A sensing glove follows the root of the thumb with two hinges square to each other, and this piece joins them. Taking the bending hinge as Z and its middle as origin, a thumb link's hub, 7.4 mm over its shoulders, turns 60° in two flanged bearings (7 mm outside, flanges at z = ±5.9), stops on a flat at y = -3.2, and is read from an 11.5 mm square cover on z = 5.9 with M1.6 screws at ±(3.9, 3.9); the spreading hinge runs parallel to Y through x = 14, z = 13, and there this piece turns a flatted 3 mm shaft, centred at y = -6.7 between bearing rings 7.4 mm apart with a 0.2 mm shim at each side, and stops after 30° each way on a flat at z = 16.2. The thumb's tip, 100 mm ahead of the spreading hinge, may be pushed with 10 N in any direction, and 200 pieces are made a year.

One hinge needs a fork and the other a hub, at right angles and 14 mm apart along the thumb. I make both in one piece of milled 7075-T6, because a joint between them would add play ahead of every other thumb angle.

The fork is a square block with 1.8 mm cheeks. Its floor is thickened to 3.5 mm and runs on as a 7 mm wide arm to x = 16. From there a neck, 4 × 7 mm, rises to the hub. A sideways push of 10 N at 100 mm bends the neck by 1,000 / 18.7 mm³ = 54 MPa. A push along Y bends the arm harder, where it leaves the block's corner radius 106 mm from the thumb's tip: 1,060 / 14.3 mm³ = 74 MPa. Both are far below the 503 MPa yield.

The hub's two ears stand 6.9 mm out. They meet the stop 6.6 mm from the axis, which keeps the contact force to about 150 N. The hub is 7 mm wide and plain, since shims make up the width to the bearing rings. The corner between arm and neck has a 2.1 mm radius, and so has the one between arm and block, at x = 5.75 and z = 3.5. That one can't be milled sharp: the hub's ears hang over it, and only a cutter along Y gets in.

The model, in build123d:

```python
"""Thumb swivel. Joins the thumb's two root axes, which stand square to each other."""

import math
from build123d import *

INNER = 3.5  # half the width of a barrel
GAP = 4.1  # half the room between two cheeks
OUTER = 5.9  # outer face of a fork's cheek
BAR = 3.0  # depth of a bar
POST = 4.0  # depth of a carrier's post, and of a tongue
BARREL_R = 2.8
BLEND = 2.1  # inside corners, for a 4 mm cutter
BLOCK, BLOCK_R = 11.5, 1.5
FLOOR = 3.2  # from a sensed pivot to the floor of its fork
SLOT_BACK = 9.4
BLOCK_EAR = (5.6, 1.2)
ROOT_EAR = (6.9, 1.2)
COVER_SCREW, COVER_TAPPED = 3.9, (2.6, 3.2)
EYE_AT = 5.7
EYE_D = 4.2
EYE_DEEP = 5.5
EYE_POINT = EYE_D / 2 / math.tan(math.radians(59))
LEAD_IN, FINE_LEAD_IN = 0.3, 0.2  # at the mouth of every seat
BEARING_D = 7
BEARING_BOND = 0.03
SHAFT_SEAT = 3.0
SHAFT_FLAT = 1.3
BUSH_D = 4.0
M16 = 1.6
SWIVEL_AT, CMC_SPREAD = (14, -6.7, 13), (60, 120)  # the spread axis stands square to the thumb and to its bend
TAP_DRILL = 1.25


def polar(length, angle):
    return Vector(length * math.cos(math.radians(angle)), length * math.sin(math.radians(angle)))


def turn(angle):
    return Rot(0, 0, angle)


def at(frame, *point):
    """A point of that frame, in the frame's parent."""
    return (frame * Pos(*point)).position


SWIVEL = Plane(SWIVEL_AT, (1, 0, 0), (0, 1, 0)).location


def belt(*discs):
    """The outline of a belt round discs (centre, radius), counter-clockwise."""
    discs = [(Vector(c), r) for c, r in discs]
    pairs = list(zip(discs, discs[1:] + discs[:1]))
    out = [math.degrees(math.atan2((b - a).Y, (b - a).X) - math.acos((ra - rb) / (b - a).length)) for (a, ra), (b, rb) in pairs]
    with BuildSketch() as outline:
        with BuildLine():
            for k, ((a, ra), (b, rb)) in enumerate(pairs):
                CenterArc(a, ra, out[k - 1], (out[k] - out[k - 1]) % 360)
                Line(a + polar(ra, out[k]), b + polar(rb, out[k]))
        make_face()
    return outline.sketch


def bar(a, b, deep=BAR):
    return belt((a, deep / 2), (b, deep / 2))


def discs(radius, *centres):
    with BuildSketch() as outline:
        with Locations(*centres):
            Circle(radius)
    return outline.sketch


def blended(*shapes, radius=BLEND):
    """The shapes as one outline, its inside corners rounded for the cutter."""
    with BuildSketch() as outline:
        add(shapes)
        offset(amount=radius)
        offset(amount=-radius)
    return outline.sketch


def hub(swing, ears=(BLOCK_EAR, BLOCK_EAR)):
    """A sensed hub, its link along X: the first ear meets the fork's floor at the top of the swing, the second at its bottom."""
    dips = [math.degrees(math.asin((FLOOR - radius) / reach)) for reach, radius in ears]
    with BuildSketch() as outline:
        for (reach, radius), angle in zip(ears, (180 + dips[0] - swing[1], -dips[1] - swing[0])):
            add(belt(((0, 0), BARREL_R), (polar(reach, angle), radius)))
    return outline.sketch


def block(skew=0):
    with BuildSketch() as outline:
        RectangleRounded(BLOCK, BLOCK, BLOCK_R, rotation=skew)
    return outline.sketch


def slot(start, end, half=GAP, low=-FLOOR, high=BLOCK, radius=BLEND):
    """The room between two cheeks or rails, milled along Y."""
    with BuildPart() as room:
        with BuildSketch(Plane.XZ.offset(-high)):
            with Locations(((start + end) / 2, 0)):
                RectangleRounded(end - start, 2 * half, radius) if radius < half else SlotOverall(end - start, 2 * half)
        extrude(amount=high - low)
    return room.part


def block_slot():
    return slot(-SLOT_BACK, SLOT_BACK)


def cover_screws(skew):
    return [at(turn(skew), s * COVER_SCREW, s * COVER_SCREW) for s in (1, -1)]


def revolved(*points):
    with BuildPart() as piece:
        with BuildSketch(Plane.XZ):
            Polygon(*points, align=None)
        revolve(axis=Axis.Z)
    return piece.part


def seats(d, *centres, half=INNER):
    """Reamed through holes with a lead-in at both mouths."""
    r = d / 2
    seat = revolved((0, -half), (r + LEAD_IN, -half), (r, LEAD_IN - half), (r, half - LEAD_IN), (r + LEAD_IN, half), (0, half))
    return [Pos(Vector(c)) * seat for c in centres or [(0, 0)]]


def keyed_bore(half, both=True):
    """A hub's bore: its flat looks along the link, and it has a lead-in at both mouths, or at the upper one."""
    mouth = SHAFT_SEAT / 2 + FINE_LEAD_IN
    lead_in = revolved((0, half - mouth), (mouth, half), (0, half))
    with BuildPart() as bore:
        with BuildSketch():
            Circle(SHAFT_SEAT / 2)
            add(rectangle(SHAFT_FLAT, SHAFT_SEAT, -SHAFT_SEAT, SHAFT_SEAT), mode=Mode.SUBTRACT)
        extrude(amount=half, both=True)
        add([lead_in, Rot(180, 0, 0) * lead_in][:1 + both])
    return bore.part


def eye_frame(foot, head):
    """In the middle of a post, under its head, with Z the way that the cable runs through."""
    up = (head - foot).normalized()
    return Plane(head - up * EYE_AT, (0, 0, 1), (up.Y, -up.X, 0)).location


def post_eye(foot, head, deep=EYE_DEEP):
    """Drilled from behind the post, until the drill's point is that far past its middle."""
    r = EYE_D / 2
    return eye_frame(foot, head) * revolved((0, -2 * BARREL_R), (r, -2 * BARREL_R), (r, deep - EYE_POINT), (0, deep))


def sensor_holes(skew):
    """Two bearing seats in line, and the tapped holes of the cover."""
    with BuildPart() as holes:
        add(seats(BEARING_D + BEARING_BOND, half=OUTER))
        for d, deep in zip((M16, TAP_DRILL), COVER_TAPPED):
            with BuildSketch(Plane.XY.offset(OUTER)):
                add(discs(d / 2, *cover_screws(skew)))
            extrude(amount=-deep)
    return holes.part


def tongue(swing, long, both=False, ear=ROOT_EAR):
    """A hub on a neck, for a hinge that stands square to the others. Its faces are plain, and a shim at each side stands for a shoulder."""
    with BuildPart() as neck:
        extrude(blended(hub(swing, (ear, ear)), bar((0, 0), (long, 0), POST)), amount=INNER, both=True)
        add(keyed_bore(INNER, both), mode=Mode.SUBTRACT)
    return neck.part


def block_fork(*inner, skew=90, posts=(), radius=BLEND):
    """A plain sensed hinge: a square block, slotted for a hub, on an inner plate."""
    with BuildPart() as link:
        extrude(block(skew), amount=OUTER, both=True)
        if inner:
            extrude(blended(block(skew), *inner, radius=radius), amount=INNER, both=True)
        add([block_slot(), sensor_holes(skew)], mode=Mode.SUBTRACT)
        if posts:
            add([*seats(BUSH_D, *posts), post_eye(*posts, POST)], mode=Mode.SUBTRACT)
    return link.part


def rectangle(x0, x1, y0, y1):
    with BuildSketch() as outline:
        with Locations((x0, y0)):
            Rectangle(x1 - x0, y1 - y0, align=Align.MIN)
    return outline.sketch


x, y, z = SWIVEL_AT
with BuildPart() as link:
    add(block_fork(skew=0))
    # Only a cutter along Y reaches the arm's corner with the block, under the hub's ears
    with BuildSketch(Plane.XZ.offset(-y)):
        add(blended(rectangle(0, x + POST / 2, -INNER, INNER), rectangle(0, BLOCK / 2, 0, OUTER)))
    extrude(amount=-INNER)
    extrude(rectangle(-BLOCK / 2, BLOCK / 2, y, -FLOOR - BLOCK_R / 2), amount=OUTER, both=True)
    add(SWIVEL * turn(90) * tongue(CMC_SPREAD, z, both=True))
    add(sensor_holes(0), mode=Mode.SUBTRACT)
    fillet(link.edges().filter_by(Axis.Y).sort_by_distance((x - POST / 2, y + INNER / 2, INNER))[0], BLEND)

result = link.part
```
